So that a matching coil can be fed at four different turns, each of these turns needs a fixed terminal that carries up to 31.6 A rms at 13.56 MHz; with four to a box, 800 are needed a year. The coil is silver-plated copper tube of 8 mm, wound to 84 mm mean diameter at 15 mm pitch, and the terminal sits where the tube runs almost upright, with about 900 V rms to the next turn. A soft copper strap, 0.5 mm thick and 16 mm wide, is clamped on its level upper face by an M5 screw with a 10 mm washer, 18 mm out from the tube's centre and 4 mm above the coil's axis, and the screw is slackened and tightened whenever the feed is moved.

The terminal has to become part of the coil, so it is brazed on before the coil is silver plated. Brass brazes well to copper and takes a clean thread. Each tab is sawn from 12 x 8 mm bar, milled and drilled.

The seat is a U, 8.1 mm wide, which leaves 0.05 mm each side of the tube for the braze. It reaches 2 mm past the tube's middle, so the tab cannot slip sideways while it is heated. The seat leans by 3.25°, the slope of a 15 mm pitch on an 84 mm coil; a square seat would bind or leave an uneven gap.

A width of 12 mm carries the 10 mm washer and leaves 5 mm of air to the next turn, ample for 900 V.

The tab is 8 mm thick, so the M5 thread is 1.6 diameters long and stands repeated tightening. Beyond the screw's centre 7 mm of brass remains.

The part in CadQuery (millimetres):

```python
"""Coil tab. Brazed round a turn, whose middle is the origin."""

import math
import cadquery as cq

COIL_D = 84
COIL_PITCH = 15
TAB_W = 12
TAB_T = 8
TAB_REACH = 18
TAB_END = 7
TAB_WRAP = 2
SEAT_W, SEAT_SKEW = 8.1, math.degrees(math.atan(COIL_PITCH / (math.pi * COIL_D)))  # seats for the tube follow the helix

seat = (
    cq.Workplane("XY")
    .center(0, SEAT_W / 2)
    .slot2D(2 * SEAT_W, SEAT_W, 90)
    .extrude(TAB_T, both=True)
    .rotate((0, 0, 0), (0, 1, 0), SEAT_SKEW)
)

tab = (
    cq.Workplane("XY", origin=(0, -TAB_REACH - TAB_END, 0))
    .box(TAB_W, TAB_WRAP + TAB_REACH + TAB_END, TAB_T, centered=(True, False, True))
    .cut(seat)
    .faces(">Z")
    .workplane(origin=(0, -TAB_REACH, 0))
    .hole(5)
)

result = tab
```
